The rain gasket round a drone's hatch is interrupted at the hinge. Fill that break.

Datum: the hinge pin's axis and the middle of its length; distances run from the pin toward the hatch. The two hinge leaves are 28 mm wide and lie parallel when the lid is shut, with 3.1 mm between them. The hinge's rolled knuckles reach 2.6 mm from the pin. Screw heads 4 mm across stand in the gap: two on the lower leaf at ±9 mm, 13.5 mm from the pin, and two on the upper leaf at ±4.5 mm, 16.5 mm from the pin. The main gasket is 7.5 mm wide and ends square at ±14 mm, from about 10 to 17 mm from the pin.

The piece stays on the lower leaf when the lid opens. It must not push the lid up noticeably. 200 a year.

Only a soft strip can close a 3.1 mm gap without lifting the lid. I use extra-soft urethane foam, 4 mm thick, on 0.1 mm tape, squeezed by a quarter. At about 10 kPa its 196 mm2 push with only 2 N.

The water line has to pass outside the screws, between them and the pin. So the piece is a shallow U: a bar 28 mm wide and 6 mm deep, starting 5 mm from the pin and clear of the knuckles, with a leg at each end. The bar ends 0.5 mm before the lower screws' heads.

The legs are 2.8 mm wide and pass the heads by 0.2 mm. They reach 16 mm from the pin, so they butt against the cut ends of the main gasket and the ring is closed. The shape is flat and is cut by laser from sheet; tape holds it to the lower leaf.

CAD program (CadQuery, mm):

```python
"""Hinge seal. Extra-soft urethane foam between the two leaves, outside their screws; squeezed from 4 to 3.
y = 0 is its outer edge, 5 from the pin's axis, and y runs toward the hatch; z = 0 is its taped underside."""

import cadquery as cq

HINGE_SEAL_AT, HINGE_SEAL_W, HINGE_SEAL_T = 5, 11, 4
HINGE_W = 28
BODY_LEAF_HOLE = (9, 13.5)

behind = (True, False, False)
notch = (
    cq.Workplane("XY", origin=(0, BODY_LEAF_HOLE[1] - HINGE_SEAL_AT - 2.5, 0))
    .box(2 * BODY_LEAF_HOLE[0] + 4.4, HINGE_SEAL_W, HINGE_SEAL_T, centered=behind)
)

result = (
    cq.Workplane("XY")
    .box(HINGE_W, HINGE_SEAL_W, HINGE_SEAL_T, centered=behind)
    .cut(notch)
)
```
